The one driven wheel of a small floor toy needs a hub between its axle and its rubber tyre. Datum: the wheel's middle plane; inboard is toward the toy.

- Axle: steel, with a knurled end of 1.2 mm that reaches from 2.35 mm inboard to 1.2 mm outboard. The hub goes on last, from outside, and must set its own position.
- A fixed bearing boss, 4 mm across, ends 2.5 mm inboard; about 0.2 mm of end play is wanted there. Beside it a fixed pin boss, 2.8 mm across and 5.55 mm off the axle's line, faces the wheel's rim and ends 2.35 mm inboard; the wheel must not rub on it.
- Tyre: silicone, 16 mm outside, 4 mm wide, 11.8 mm bore, with a groove inside that is 0.5 mm deep, 1.6 mm wide at its mouth and 0.9 mm at its bottom. It must not creep off sideways.
- Torque 1.43 mN m at stall; a cat's paw may put 50 N on the wheel.
- Quantity: 200,000 a year.

The hub must grip a thin knurl without a key or glue. Acetal is tough and springy enough for that, and it moulds in a simple tool. The bore is 1.12 mm, 0.08 under the axle, with 1.4 mm of wall round it.

It is blind. The axle's end bottoms on a 0.8 mm floor, so the press needs no gauge, and the 4 mm boss stops 0.2 mm short of the bearing. That boss stands 0.3 mm proud of the rim, so only it can touch there. A 0.3 mm chamfer guides the axle in.

The seat for the tyre is 12.4 mm across, which stretches the rubber by 5 %. A bead 0.5 mm high fills the tyre's groove and holds it sideways. Rim and web are both 1 mm thick, so they cool alike, and 0.4 mm fillets join the web to rim and boss.

The part in CadQuery (millimetres):

```python
"""Driven hub."""

import cadquery as cq

ROOT_R = 0.4
TYRE_W = 4
HUB_D = 12.4
HUB_BOSS_D = 4
HUB_BOSS = 0.3
HUB_WALL = 1
BEAD_H, BEAD_ROOT, BEAD_TOP = 0.5, 1.6, 0.9  # a ring on the hub keeps its tyre on
HUB_SEAT_D = 1.2
KNURL_GRIP = 0.08
LEAD_IN = 0.3
HUB_FLOOR = 0.8


def bead(d):
    """The ring that stands on a seat of that diameter."""
    half = [(d / 2 - 0.1, BEAD_ROOT / 2), (d / 2, BEAD_ROOT / 2), (d / 2 + BEAD_H, BEAD_TOP / 2)]
    section = half + [(r, -z) for r, z in half[::-1]]
    return cq.Workplane("XZ").polyline(section).close().revolve(360, (0, 0, 0), (0, 1, 0))


d = HUB_D
width = TYRE_W
boss_d = HUB_BOSS_D
boss = HUB_BOSS
bore = HUB_SEAT_D - KNURL_GRIP
mouth = LEAD_IN
floor = HUB_FLOOR

pocket = (
    cq.Workplane("XY")
    .workplane(offset=HUB_WALL / 2)
    .circle(d / 2 - HUB_WALL)
    .circle(boss_d / 2)
    .extrude(width)
    .faces("<Z")
    .edges()
    .fillet(ROOT_R)
)

hub = (
    cq.Workplane("XY")
    .cylinder(width, d / 2)
    .edges("%CIRCLE")
    .chamfer(LEAD_IN)
    .cut(pocket)
    .cut(pocket.mirror("XY"))
    .union(cq.Workplane("XY").circle(boss_d / 2).extrude(width / 2 + boss))
)
hub = (
    hub.faces(">Z")
    .workplane(origin=(0, 0, 0))
    .hole(bore, width + boss - floor)
    .faces(">Z")
    .edges(cq.selectors.RadiusNthSelector(0))
    .chamfer(mouth)
    .union(bead(d))
)

result = hub
```
